Until a hydraulic pump is piped up, its 3 in inlet has to be kept free of dirt and knocks in store and transit, by a cover that is pushed on and pulled off by hand, without tools. The port is a 76 mm bore, 12 mm deep, in a flat machined face, with four M16 threaded holes around it at 106.4 x 61.9 mm that need covering too; measured from the bore's centre, the face ends 71 mm away in the long direction, but only 58 mm away across the middle 18 mm of each end. There is no pressure behind it, traces of mineral oil remain in the port, and 2,000 are needed a year.

It has to hold by itself and still give way to a hand, which calls for a soft, oil-tolerant plastic and a light grip. I injection mould it in LDPE, as a 1.5 mm plate with a hollow plug. Walls are thin and nearly even, and nothing is undercut, so it leaves a simple two-part mould.

The plate measures about 119 x 147 mm and reaches some 12 mm past the threaded holes. At the middle of each end it bridges the hollow in the port's face. There a fingertip finds about 15 mm of free edge to pull on.

The plug is 8 mm long, so it stays clear of the bore's floor. It is 0.3 mm smaller than the bore all round. Only four small ribs touch, each 0.2 mm oversize: they deform locally and keep the pull low, where a full ring of contact would grip all round. The ribs narrow toward the plug's end, which helps them into the port. Two low beads run round the top. Grip and pull by hand are to be tested.

The model, in build123d:

```python
"""Inlet cap."""

from math import acos, tan
from types import SimpleNamespace
from build123d import *

INLET_PORT = SimpleNamespace(x=94, z=103, d=76, floor=91, bolts=(61.9, 106.4), tap=16, thread=34, drill=14, depth=37.2)
INLET_CAP = [(60.5, 0, 60), (47.5, 73.5, 18)], [(49.5, 0, 50), (35, 60, 12)]
CAP_T, BEAD_W, BEAD_H, BEAD_PITCH = 1.5, 0.8, 0.3, 2.4
PLUG_L, PLUG_WALL, PLUG_PLAY = 8, 1.2, 0.3
PLUG_RIBS, RIB_R, RIB_GRIP = 4, 0.8, 0.2  # only these ribs grip the port


def outline(corners, plane=Plane.XY):
    """A sketch through corners (u, v), each rounded if it has a radius as well."""
    points, ends = [Vector(c[:2]) for c in corners], []
    with BuildSketch(plane) as sketch:
        with BuildLine():
            for i, (corner, at) in enumerate(zip(corners, points)):
                back, on = (points[i - 1] - at).normalized(), (points[(i + 1) % len(points)] - at).normalized()
                cut = corner[2] / tan(acos(back.dot(on)) / 2) if len(corner) > 2 else 0
                ends.append((at + back * cut, at + on * cut))
                if cut:
                    TangentArc(*ends[-1], tangent=-back)
            for a, b in zip(ends, ends[1:] + ends[:1]):
                Line(a[1], b[0])
        make_face()
    return sketch.sketch


def fourfold(quarter):
    half = quarter + [(-u, v, *r) for u, v, *r in quarter[::-1] if u]
    return half + [(u, -v, *r) for u, v, *r in half[::-1] if v]


def port_cap(port, rim, bead):
    r = port.d / 2 - PLUG_PLAY
    with BuildPart() as rib:
        revolve(outline([(0, 0), (RIB_R, 0), (RIB_R - 0.04, -3), (RIB_R / 2, -PLUG_L), (0, -PLUG_L)], Plane.XZ))
    with BuildPart() as cap:
        extrude(outline(fourfold(rim)), CAP_T)
        fillet(cap.edges().group_by(Axis.Z)[-1], CAP_T / 3)
        with BuildSketch(Plane.XY.offset(CAP_T)):
            for inset, mode in zip((0, BEAD_W, BEAD_PITCH, BEAD_PITCH + BEAD_W), (Mode.ADD, Mode.SUBTRACT) * 2):
                add(outline(fourfold([(u - inset, v and v - inset, radius - inset) for u, v, radius in bead])), mode=mode)
        extrude(amount=BEAD_H)
        revolve(outline([(r - PLUG_WALL, 0), (r - PLUG_WALL + 0.1, -PLUG_L), (r - 0.1, -PLUG_L), (r, 0)], Plane.XZ))  # plug
        with PolarLocations(port.d / 2 + RIB_GRIP - RIB_R, PLUG_RIBS, 45):
            add(rib.part)
    return cap.part


result = port_cap(INLET_PORT, *INLET_CAP)
```
